- Keeps water and clippings out of a mower where a cutter motor's cup moves up and down through the chassis.
- Measured along the cup's axis, the sealing faces stand 58 mm apart at mid-height, 38 with the cutter raised and 78 with it lowered.
- The cup passes through the middle and is at most 66 mm across.
- Lower seal: between the cup's floor and a guard, in a 1.5 mm gap. Three motor screws lie inside, on a 19 mm radius.
- Upper seal: under the chassis's roof, in a 1.5 mm gap above a clamp ring from 44 to 54.5 mm radius, with three 5.6 mm bosses on a 49.5 mm radius.
- The well round it is 111 mm across.
- It must not add much to a lifting force of 80 N.
- Hosed from below. 60,000 a year.

The seal has to change length by 20 mm each way, so I mould it at the middle length, where it is at rest. EPDM stands weather and wet grass.

Six folds swing between 35.5 and 42 mm mean radius. Each half fold is 7.8 mm long on the slope. Fully lowered it needs only (78 - 5.5) / 12 = 6.0 mm of height, so the folds never pull straight. Fully raised, the wall of about 1.1 mm still has room to stack. The smallest inside radius, 34.5 mm, clears the cup.

Both flanges are 1.5 mm thick, which fills their gaps, and each has a 0.4 mm bead that is squeezed flat as a sealing line. The upper flange has three holes for the ring's bosses.

It is pressed round a ribbed core, which leaves through the upper opening. The rubber must stretch from 34.5 to 41 mm radius for that, 19 per cent, and is blown off with air.

The part in CadQuery (millimetres):

```python
"""Bellows. Each flange has a sealing bead, which is squeezed flat."""

import cadquery as cq

WALL = 3
CUT_HEIGHT = 50
MOTOR_Z = 32
GASKET = 1.5
GASKET_BEAD = 0.4
CUP_FLOOR = MOTOR_Z - WALL
WELL_TOP, BELLOWS_SCREW_R = 140, 49.5


def bellows_line():
    """The middle of the bellows' wall, (radius, z), from the motor's cup up to the well's roof."""
    low, high, folds = CUP_FLOOR, WELL_TOP - WALL - CUT_HEIGHT - GASKET, 6
    return [(42 if k % 2 else 35.5, low + 2 + (high - low - 4) * k / (2 * folds)) for k in range(2 * folds + 1)], low, high


line, low, high = bellows_line()
bead = lambda r, z: [(r + 0.8, z), (r + 0.3, z + GASKET_BEAD), (r - 0.3, z + GASKET_BEAD), (r - 0.8, z)]
outer = [(36.5, low - GASKET), *((r + 1, z) for r, z in line), (36.5, high), (54, high), (54, high + GASKET), *bead(45, high + GASKET)]
inner = [(34.5, high + GASKET), *((r - 1, z) for r, z in line[::-1]), (34.5, low), *bead(27.5, low), (25, low), (25, low - GASKET)]

screw_holes = (
    cq.Workplane("XY")
    .workplane(offset=high - 1)
    .polarArray(BELLOWS_SCREW_R, 90, 360, 3)
    .circle(5.8 / 2)
    .extrude(4)
)

result = (
    cq.Workplane("XZ")
    .polyline(outer + inner)
    .close()
    .revolve(360, (0, 0, 0), (0, 1, 0))
    .cut(screw_holes)
)
```
